Twelve loose stator teeth have to stay a ring until they are shrunk into a hot housing, and they must go in at one angle only. One part at each end of the stack does both jobs; ideally the same part, 24,000 a year.

Radii are from the motor's axis:
- Teeth: each has a hole of 1.6 at radius 43.4, every 30°, open at the stack's end face. The steel's outside is 46.05.
- Inside: taped winding ends, up to 42.52.
- Outside: the housing's bore narrows to 44.9 beyond the stack.
- Housing keyway: a round channel 8 across, centred at radius 42.7 in line with one given tooth, the one at the winding's phase header, running from the mouth to 2.5 past the stack's front face.

The angle must be found before steel touches the bore. The housing is at 180 °C for that moment; later the yoke runs below 120 °C. No load in service.

Between the tape at 42.52 and the bore at 44.9 there is room for a slim ring only: 42.6 to 44.6, and 2 thick. At under 120 °C, with a short spell at 180, glass-filled PBT is enough, and it moulds well in thin sections.

Twelve pegs, 3 long and tapering from 1.5 to 1.4, drop into the teeth's holes. One lobe of 7.8 runs in the 8 mm keyway. It reaches a radius of 46.6, past the steel, so it meets the keyway first; its leading edge is chamfered to find it. The lobe is centred on a peg, so the ring turned over fits the other end of the stack too.

By itself the ring does not tell one tooth from another: its pegs fit at twelve angles, 30° apart, and a lobe at the wrong tooth sends the stack in wrong, or jams it in the hot housing. So the rings are put on in a fixture that locates the stack by its phase header. At each end it has a guide bored to a radius of 45, with one 8 mm slot in line with that header's tooth. The lobe reaches 1.6 past this bore, so at any other tooth it lands on the guide, which stands 6 above the steel, before the 3 mm pegs reach their holes.

The two gates sit on flats 0.4 deep, so that their stubs cannot touch the housing. They lie midway between pegs and 45° or more from the lobe, which keeps the weld lines out of it.

CAD program (FreeCAD, mm):

```python
"""Retaining ring. Its twelve pegs hold the segments together. Its one lobe, chamfered, enters the housing's keyway before the steel enters its seat"""

import math
import FreeCAD as App
import Part
from FreeCAD import Vector

BOSS_DRAFT = 3
LEAD_IN = 0.5
TEETH = 12
PEG_R = 43.4
RING_IN = 42.6
RING_OUT = 44.6
RING_T = 2
PEG_D = 1.5
PEG_L = 3
RING_LOBE_ANGLE, GATE_FLAT = 45, 0.4  # the ring's two gates lie on flats, this far round from its lobe
NOTCH_D, NOTCH_R, NOTCH_PLAY = 8, 42.7, 0.2  # one keyway, from the mouth of the stator's seat, for the rings' lobes
WEDGE = 180 / TEETH


def tan(angle):
    return math.tan(math.radians(angle))


def polar(radius, angle):
    return radius * math.cos(math.radians(angle)), radius * math.sin(math.radians(angle))


def bosses(spots, d, z, height, angle=BOSS_DRAFT):
    """Drafted round bosses or cored holes that rise from z and are d across at their tip."""
    axis = Vector(0, 0, math.copysign(1, height))
    return [Part.makeCone(d / 2 + abs(height) * tan(angle), d / 2, abs(height), Vector(x, y, z), axis) for x, y in spots]


x, y = polar(NOTCH_R, RING_LOBE_ANGLE)
lobe_r = (NOTCH_D - NOTCH_PLAY) / 2
lobe = Part.makeCylinder(lobe_r, RING_T / 2, Vector(x, y, 0))
lobe = lobe.fuse(Part.makeCone(lobe_r, lobe_r - LEAD_IN, RING_T / 2, Vector(x, y, RING_T / 2)))

ring = Part.makeCylinder(RING_OUT, RING_T).fuse(lobe).removeSplitter()
ring = ring.cut(Part.makeCylinder(RING_IN, RING_T + 2, Vector(0, 0, -1)))

gate = Part.makeBox(2 * GATE_FLAT, RING_OUT, RING_T, Vector(RING_OUT - GATE_FLAT, -RING_OUT / 2, 0))
ring = ring.cut([gate, gate.rotated(Vector(0, 0, 0), Vector(0, 0, 1), 180)])  # the gates' stubs stay clear of the housing

# the pegs fit at twelve angles; the assembly fixture lets the lobe down only at the phase header's tooth
pegs = bosses([polar(PEG_R, RING_LOBE_ANGLE + 2 * WEDGE * k) for k in range(TEETH)], PEG_D - 0.1, 0, -PEG_L, 1)
ring = ring.multiFuse(pegs).removeSplitter()

result = ring
Part.show(result)
```
